- Body of a 40 g quadcopter. Datum: floor, centre of the rotors; x aft, y right, z up; mm.
- Motors: 7x20 steel cans at x, y ±30, tops at z 23.8, fitted from below; they warm by 55 K. Their 3x3.9x1.3 plugs must reach the board.
- Board: 27.5x29x0.8, centred, underside z 21.4. Its 6.4x4.6 supply socket leaves aft on two 1.3 leads.
- Cover: underside z 25, slides 3.2 toward -y. Hooks: tips x ±14.6, y ±7.3. Lips: 0.8 deep, y ±15.1.
- Flight cell: 20x8.5, base z 8, y -22 to 13.4, enters from -y; sponge between it and the board.
- Video cell: 17x4.5, base z 2.2, x -6.8 to 10.2, y -14.3 to 17.7, enters from +y; sponge ahead of it.
- Transmitter: 3x22x19, front x -14.4, top z 20.4; 18x17 shield on its back, lower edge z 2.4; side wires at z 12.6.
- Camera: 9.5 square, front x -24, axis z 13.2, neck 7x2.1; sponge behind.
- Loads: 10 N up at one motor; 25 N aft on the lens.
- 250 a year.

With undercuts facing several ways and 250 a year, I print it in one piece. ABS holds its shape beside warm motors. It prints top face down, so the 5.2 x 7 mm arms bend along their layers. At the end of the root blend, 10 N x 19.2 mm gives about 6.4 MPa.

Each ring has a 7.3 mm bore, two ribs drilled to 6.8 mm and a lip above the can. The 1.2 mm wall flexes to keep its grip. A 2 mm channel along each arm takes the leads, and opens below beside the ring so that the plug passes edgeways.

Two bay walls run across the craft and rise into the board's seats. Shelves are separate straps, so that supports come out between them. A sill stops the flight cell and two blocks stop the video cell.

The camera holder is open below. Its 1.2 mm front wall stands in the 2.1 mm neck, so the lens flange lands on it after 0.9 mm.

The part in build123d (millimetres):

```python
"""Main frame."""

import math
from build123d import *

WALL = 1.2  # two beads of the 0.6 mm nozzle
LAYER = 0.2
SHELF = 4 * LAYER
LEAD_IN, RAMP = 0.4, 1  # a mouth widens by the first over the second
PLAY = 0.2  # a side, in printed pockets
CAMERA_GAP = 3.6
ROTOR_PITCH = 60
ARM_REACH = ROTOR_PITCH / math.sqrt(2)
TOP = 25  # upper face of rings, arms and tray
ARM_W, ARM_H = 5.2, 7
ARM_Z = TOP - ARM_H
ROOT_BLEND, RING_BLEND = 6, 4
SLOT_W, SLOT_FROM, SLOT_TO = 2, 19, 35  # wire channel, measured along the arm from the middle
CHANNEL_FLOOR, WIRE_ENTRY, ENTRY_SLOPE = 4.2, 33.5, 2.2  # the floor stiffens the arm against twist; from the entry out the channel is open below, and passes the motor's plug
LIP_H, LIP_BORE = 1.2, 5.2  # the lip takes the motor's thrust
SOCKET_D, GRIP_D, RIB_W, RIB_L = 7.3, 6.8, 2.4, 2.6
RING_D = SOCKET_D + 2 * WALL
DECK_L, DECK_W = 32, 33
POCKET_L, POCKET_W, POCKET_R = DECK_L - 2 * WALL, DECK_W - 2 * WALL, 1
COVER_LIP_L = 3
LIP_PITCH = 12
HOOK_PITCH = 14.6
HOOK_L = 2.6
HOOK_H = 2
LEDGE_W, LEDGE_LAND = 0.8, 0.6
WEB_T, WEB_GAP = 2, 11  # under the board's ends; the supply leads rise through the gap
PASS_W, PASS_H = 7.4, 5  # notch in the rear bay wall, by which the flight socket goes out
SLIT_W = 12  # air inlet in the front wall, under the cover
BOARD_L = 27.5
BOARD_W = 29
BOARD_T = 0.8
BOARD_Z, SEAT_Y, GUIDE_Y = 21.4, 12.6, 10.4
BOARD_TOP = BOARD_Z + BOARD_T
TOE_CATCH, BARB_L, BARB_CATCH = 1, 5, 0.6  # two rigid toes on the left, one barb on the right wall
UPPER_W, UPPER_H = 20, 10
LOWER_W, LOWER_H, LOWER_L = 19, 5, 31
UPPER_Z = ARM_Z - UPPER_H
LOWER_Z = UPPER_Z - SHELF - LOWER_H
BAY_ROOM = UPPER_W + 2 * PLAY
BAY_W = BAY_ROOM + 2 * WALL
STRAP_W = 5  # each shelf is three straps
SILL_H, STOP_W = 1.4, 4  # the flight cell's stop, which a long thin pack goes over, and the video cell's two
LOWER_MOUTH, POST_L = 10.5, 2.4  # the lower bay ends short, so that fingers can pinch the cell; a post there shields the pad's thin end
BAY_HOLE_D, BAY_HOLE_PITCH = 5, 9  # lightening holes
BRACE_Y = 12  # a brace stands on each bay wall from here to its end
CLIP_X, CLIP_Y, CLIP_L, CLIP_H, CLIP_SLOT = 13.9, -7, 3, 3.4, 1  # pinches the supply leads behind the rear bay wall
FLIGHT_CELL = (20, 8.5, 30)
FLIGHT_CELL_END = -22
TAPE_L = 5.4
FLIGHT_STOP = FLIGHT_CELL_END + TAPE_L + FLIGHT_CELL[2]
VIDEO_STOP = WALL - LOWER_L / 2
VTX_W, VTX_T, VTX_H, VTX_PCB, VTX_POCKET_W, VTX_POCKET_T = 22, 3, 19, 1, 24, 5
VTX_X = -BAY_W / 2 - VTX_T  # its front face
VTX_FRONT = -BAY_W / 2 - VTX_POCKET_T - WALL  # outside of the pocket
VTX_TOP, VTX_GRIP, VTX_ROOF, VTX_CATCH = 20.4, 9.4, 2, 0.5
VTX_Z = VTX_TOP - VTX_H
SHIELD_W = 18
SHIELD_H = 17
WHIP_D = 0.6
WHIP_AT = (VTX_X + VTX_PCB + WHIP_D / 2, -(VTX_W + SHIELD_W) / 4, 12.6)
CAMERA_W = 9.5
CAMERA_L = 6
CAMERA_Z = 13.2
CAMERA_X = VTX_X - CAMERA_GAP  # its back
HOLDER_W, HOLDER_Z, CAMERA_CATCH = 13.4, 12.7, 0.6  # the holder is square, and open below
NECK_D = 7
ROTORS = [("front left", 225, -1, 158), ("front right", 135, 1, 20), ("rear right", 45, -1, 130), ("rear left", 315, 1, 115)]
BASE = (Align.CENTER, Align.CENTER, Align.MIN)


def level(z):
    return Plane.XY.offset(z)


def plan():
    """Outline of deck, arms and motor rings, blended into each other."""
    with BuildSketch() as sketch:
        Rectangle(DECK_L, DECK_W)
        for angle in (45, -45):
            Rectangle(2 * ARM_REACH, ARM_W, rotation=angle)
        with GridLocations(ROTOR_PITCH, ROTOR_PITCH, 2, 2):
            Circle(RING_D / 2)
        reach = lambda v: math.hypot(v.X, v.Y)
        fillet([v for v in sketch.vertices() if ARM_REACH - RING_D < reach(v) < ARM_REACH - WALL], RING_BLEND)
        fillet([v for v in sketch.vertices() if reach(v) < DECK_L], ROOT_BLEND)
    return sketch.sketch


def motor_bore(depth):
    """The hollow of a motor ring, up from its mouth at the origin. Its ribs lie across the arm, toward +y and -y."""
    with BuildPart() as bore:
        Cylinder(SOCKET_D / 2, depth, align=BASE)
        Box(RIB_W, RING_D, depth, align=BASE, mode=Mode.SUBTRACT)
        with BuildSketch(Plane.XZ):
            Polygon((0, 0), (GRIP_D / 2 + LEAD_IN, 0), (GRIP_D / 2, LEAD_IN), (GRIP_D / 2, RIB_L), (SOCKET_D / 2, RIB_L + LEAD_IN), (SOCKET_D / 2, depth), (0, depth), align=None)
        revolve(axis=Axis.Z)
    return bore.part


keel, seat = LOWER_Z - WALL, BOARD_Z - PLAY
with BuildPart() as frame:
    # Tray, arms and rings
    extrude(level(ARM_Z) * plan(), ARM_H)
    with BuildSketch(level(ARM_Z)):
        RectangleRounded(POCKET_L, POCKET_W, POCKET_R)
    extrude(amount=ARM_H, mode=Mode.SUBTRACT)

    # Under the board, webs tie the bay walls to the end walls, and gussets carry the arms' roots into both
    with BuildSketch(level(ARM_Z)):
        with GridLocations((POCKET_L + BAY_W) / 2 - WALL, (POCKET_W + WEB_GAP) / 2, 2, 2):
            Rectangle((POCKET_L - BAY_W) / 2 + WALL, (POCKET_W - WEB_GAP) / 2)
    extrude(amount=WEB_T)
    with BuildSketch(level(ARM_Z)):
        with GridLocations((POCKET_L + BAY_W) / 2 - WALL, POCKET_W / 2 + SEAT_Y, 2, 2):
            Rectangle((POCKET_L - BAY_W) / 2 + WALL, POCKET_W / 2 - SEAT_Y)
    extrude(amount=seat - ARM_Z)

    # Motor sockets: the can goes in from below, up to the lip
    with Locations(level(ARM_Z)):
        with PolarLocations(ARM_REACH, 4, 45):
            add(motor_bore(ARM_H - LIP_H), mode=Mode.SUBTRACT)
            Cylinder(LIP_BORE / 2, ARM_H, align=BASE, mode=Mode.SUBTRACT)

    # Wire channels: open on top along the arm, open below beside the ring
    with BuildSketch(level(ARM_Z + CHANNEL_FLOOR)):
        with PolarLocations((SLOT_FROM + SLOT_TO) / 2, 4, 45):
            SlotOverall(SLOT_TO - SLOT_FROM, SLOT_W)
    extrude(amount=ARM_H, mode=Mode.SUBTRACT)
    entry_to, floor = ARM_REACH - RING_D / 2, ARM_Z + CHANNEL_FLOOR
    with BuildSketch(Plane.XZ, mode=Mode.PRIVATE) as entry:
        Polygon((WIRE_ENTRY, ARM_Z), (entry_to, ARM_Z), (entry_to, TOP - WALL), (WIRE_ENTRY - ENTRY_SLOPE, TOP - WALL), (WIRE_ENTRY - ENTRY_SLOPE, floor),
                (WIRE_ENTRY, floor - ENTRY_SLOPE), align=None)
    for _, angle, _, _ in ROTORS:
        extrude(Rot(Z=angle) * entry.sketch, SLOT_W / 2, both=True, mode=Mode.SUBTRACT)

    # Bay walls, which rise at their ends into the seats of the board
    guide = BOARD_W / 2 + 2 * PLAY
    with BuildSketch(Plane.YZ, mode=Mode.PRIVATE) as wall:
        Polygon((0, keel), (LOWER_L / 2, keel), (LOWER_L / 2, UPPER_Z), (DECK_W / 2, ARM_Z), (DECK_W / 2, TOP), (POCKET_W / 2, TOP), (guide, TOP - WALL),
                (guide, seat), (SEAT_Y, seat), (SEAT_Y, ARM_Z), (0, ARM_Z), align=None)
        mirror(about=Plane.YZ)
        with Locations((0, UPPER_Z + UPPER_H / 2)):
            with GridLocations(2 * BAY_HOLE_PITCH, 0, 2, 1):
                Circle(BAY_HOLE_D / 2, mode=Mode.SUBTRACT)
        # The toe that the board's left edge goes under
        tip = TOE_CATCH - BOARD_W / 2
        Polygon((-POCKET_W / 2, BOARD_TOP), (tip, BOARD_TOP), (tip, BOARD_TOP + SHELF), (-POCKET_W / 2, TOP - LAYER), align=None)
    for side in (-1, 1):
        extrude(Pos(X=side * BAY_W / 2) * wall.sketch, WALL, dir=(-side, 0, 0))
    with BuildSketch(Plane.YZ):
        with Locations((0, ARM_Z)):
            RectangleRounded(PASS_W, 2 * PASS_H, POCKET_R)
    extrude(amount=BAY_W / 2, mode=Mode.SUBTRACT)

    # Braces, as deep as the webs, take a landing from the arms' roots into the walls' ends, across the layers
    with BuildSketch(Plane.XZ, mode=Mode.PRIVATE) as brace:
        Polygon((BAY_W / 2, UPPER_Z - SHELF), (POCKET_L / 2, ARM_Z), (BAY_W / 2, ARM_Z), align=None)
        mirror(about=Plane.YZ)
    for side in (-1, 1):
        extrude(Pos(Y=side * BRACE_Y) * brace.sketch, LOWER_L / 2 - BRACE_Y, dir=(0, side, 0))

    # Lower bay: three straps above and three below, between which the supports come out
    end = LOWER_L / 2
    for z, thickness, to in ((UPPER_Z - SHELF, SHELF, end), (keel, WALL, LOWER_MOUTH)):
        with Locations((0, (to - end) / 2, z)):
            with GridLocations(0, (to + end - STRAP_W) / 2, 1, 3):
                Box(BAY_ROOM, STRAP_W, thickness, align=BASE)
    with Locations((0, LOWER_MOUTH + STRAP_W, keel)):
        Box(BAY_W, 2 * STRAP_W, WALL + LOWER_H, align=BASE, mode=Mode.SUBTRACT)

    # The stops that set the cells' places, and the post with the lower bay's lead-in
    with Locations((0, (FLIGHT_STOP + end) / 2, UPPER_Z)):
        Box(BAY_ROOM, end - FLIGHT_STOP, SILL_H, align=BASE)
    side_x, post_x = BAY_ROOM / 2, BAY_ROOM / 2 - LOWER_W
    with BuildSketch(level(LOWER_Z)):
        with Locations((0, VIDEO_STOP - WALL / 2)):
            with GridLocations(BAY_ROOM - STOP_W, 0, 2, 1):
                Rectangle(STOP_W, WALL)
        Polygon((-side_x, LOWER_MOUTH), (-side_x, LOWER_MOUTH - POST_L), (post_x, LOWER_MOUTH - POST_L), (post_x, LOWER_MOUTH - POST_L + LEAD_IN), align=None)
    extrude(amount=LOWER_H)
    with BuildSketch(level(LOWER_Z)):
        Polygon((side_x, LOWER_MOUTH - RAMP), (side_x + LEAD_IN, LOWER_MOUTH), (side_x, LOWER_MOUTH), align=None)
    extrude(amount=LOWER_H, mode=Mode.SUBTRACT)
    with BuildSketch(level(UPPER_Z)):
        Polygon((-side_x - LEAD_IN, -end - RAMP), (side_x + LEAD_IN, -end - RAMP), (side_x, RAMP - end), (-side_x, RAMP - end), align=None)
    extrude(amount=UPPER_H, mode=Mode.SUBTRACT)

    # Clip for the supply leads, which are pushed up into it
    foot = ARM_Z - CLIP_H
    with BuildSketch(Plane.XZ.offset(-CLIP_Y)):
        for side, back in ((-1, BAY_W / 2), (1, DECK_L / 2)):
            jaw = CLIP_X + side * CLIP_SLOT / 2
            Polygon(*[(jaw + side * LEAD_IN, foot), (back, foot), (back, ARM_Z), (jaw, ARM_Z), (jaw, foot + LEAD_IN)][::side], align=None)
    extrude(amount=CLIP_L / 2, both=True)

    # Transmitter pocket, open below; its roof slopes back into the front wall
    mouth = VTX_TOP - VTX_GRIP
    with BuildSketch(Plane.XZ):
        Polygon((VTX_FRONT, mouth), (-BAY_W / 2, mouth), (-BAY_W / 2, seat), (-POCKET_L / 2, seat), (-POCKET_L / 2, BOARD_Z + VTX_ROOF),
                (-DECK_L / 2, BOARD_Z + VTX_ROOF), (VTX_FRONT, BOARD_Z), align=None)
    extrude(amount=VTX_POCKET_W / 2 + WALL, both=True)
    with Locations((-(BAY_W + VTX_POCKET_T) / 2, 0, mouth)):
        Box(VTX_POCKET_T, VTX_POCKET_W, VTX_GRIP, align=BASE, mode=Mode.SUBTRACT)
    with Locations((-BAY_W / 2 - VTX_T / 4, 0, VTX_TOP)):
        Box(VTX_T / 2, VTX_POCKET_W, WALL, align=BASE, mode=Mode.SUBTRACT)
    with Locations(((VTX_FRONT - BAY_W / 2) / 2, 0, seat)):
        Box(-VTX_FRONT - BAY_W / 2, SLIT_W, TOP - seat, align=BASE, mode=Mode.SUBTRACT)
    # The camera pad gives while the shield passes this barb, and then presses it back over it
    shield = VTX_Z + (VTX_H - SHIELD_H) / 2 - PLAY
    with BuildSketch(Plane.XZ):
        Polygon((-BAY_W / 2, keel), (-BAY_W / 2, shield), (-BAY_W / 2 - VTX_CATCH, shield), (-BAY_W / 2 - VTX_CATCH, shield - LAYER), align=None)
    extrude(amount=BARB_L / 2, both=True)
    # A fork in each side wall keeps the aerial and the supply leads from levering on their solder pads
    with BuildSketch(Plane.XZ):
        with Locations((WHIP_AT[0], mouth)):
            SlotCenterToCenter(2 * (WHIP_AT[2] - mouth), WHIP_D + 2 * PLAY, rotation=90)
    extrude(amount=DECK_W / 2, both=True, mode=Mode.SUBTRACT)

    # Camera holder, open below. Its front wall stands in the camera's neck, and so takes a pull or a bump on the lens
    face, chin, floor = CAMERA_X - CAMERA_L, HOLDER_Z - HOLDER_W / 2, CAMERA_Z - CAMERA_W / 2
    nose, depth = Plane.YZ.offset(face - WALL), VTX_FRONT + WALL - face
    with BuildSketch(nose) as outline:
        with Locations((0, HOLDER_Z)):
            Rectangle(HOLDER_W, HOLDER_W)
        fillet(outline.vertices().group_by(Axis.Y)[-1], WALL)
    extrude(amount=WALL + depth)
    with Locations((face + depth / 2, 0, chin)):
        Box(depth, CAMERA_W + 2 * PLAY, HOLDER_W - WALL, align=BASE, mode=Mode.SUBTRACT)
    with BuildSketch(Plane.YZ.offset(face)):
        with Locations((0, chin + RAMP / 2)):
            Trapezoid(CAMERA_W + 2 * (PLAY + LEAD_IN), RAMP, math.degrees(math.atan2(RAMP, LEAD_IN)))
    extrude(amount=depth, mode=Mode.SUBTRACT)
    # The pad presses the camera's body forward on to these two ledges
    with BuildSketch(Plane.XZ):
        Polygon((face, chin), (face + CAMERA_CATCH, floor - RAMP), (face + CAMERA_CATCH, floor), (face, floor), align=None)
    extrude(amount=CAMERA_W / 2 + PLAY + LEAD_IN, both=True)
    with BuildSketch(nose):
        with Locations((0, chin)):
            SlotCenterToCenter(2 * (CAMERA_Z - chin), NECK_D + 2 * PLAY, rotation=90)
    extrude(amount=WALL + CAMERA_CATCH, mode=Mode.SUBTRACT)

    # End guides of the board, and the undercut ledges for the cover's dovetails
    end, wall_x = BOARD_L / 2 + PLAY, POCKET_L / 2
    with BuildSketch(Plane.XZ, mode=Mode.PRIVATE) as rib:
        Polygon((end, BOARD_Z), (wall_x, BOARD_Z), (wall_x, TOP - HOOK_H - PLAY), (end, BOARD_TOP - LAYER), align=None)
        mirror(about=Plane.YZ)
    with BuildSketch(Plane.XZ, mode=Mode.PRIVATE) as ledge:
        tip = wall_x - LEDGE_W
        Polygon((wall_x, TOP - LEDGE_LAND - LEDGE_W), (wall_x, TOP), (tip, TOP), (tip, TOP - LEDGE_LAND), align=None)
        mirror(about=Plane.YZ)
    for side in (-1, 1):
        extrude(Pos(Y=side * GUIDE_Y) * rib.sketch, WALL / 2, both=True)
        extrude(Pos(Y=side * HOOK_PITCH / 2) * ledge.sketch, HOOK_L / 2, both=True)
    # A nail goes under the cover's right edge here, to lift its locking lips
    with BuildSketch(Plane.YZ):
        Polygon((DECK_W / 2, TOP - WALL), (DECK_W / 2, TOP), (DECK_W / 2 - WALL / 2, TOP), align=None)
    extrude(amount=(LIP_PITCH + COVER_LIP_L) / 2 + LEAD_IN, both=True, mode=Mode.SUBTRACT)

    # The side walls are the board's springs: each gives 0.25, the left one at its boss, while the barb on the right goes by
    edge, wall_y = (BOARD_W + PLAY) / 2, POCKET_W / 2
    tip = BOARD_W / 2 - BARB_CATCH
    with BuildSketch(Plane.YZ):
        Polygon((-wall_y, seat), (-edge, seat), (-edge, BOARD_TOP + LAYER), (-wall_y, BOARD_TOP + WALL), align=None)
        Polygon((edge, seat), (wall_y, seat), (wall_y, TOP - LAYER), (tip, BOARD_TOP + 2 * LAYER), (tip, BOARD_TOP), (edge, BOARD_TOP), align=None)
    extrude(amount=BARB_L / 2, both=True)

result = frame.part
```
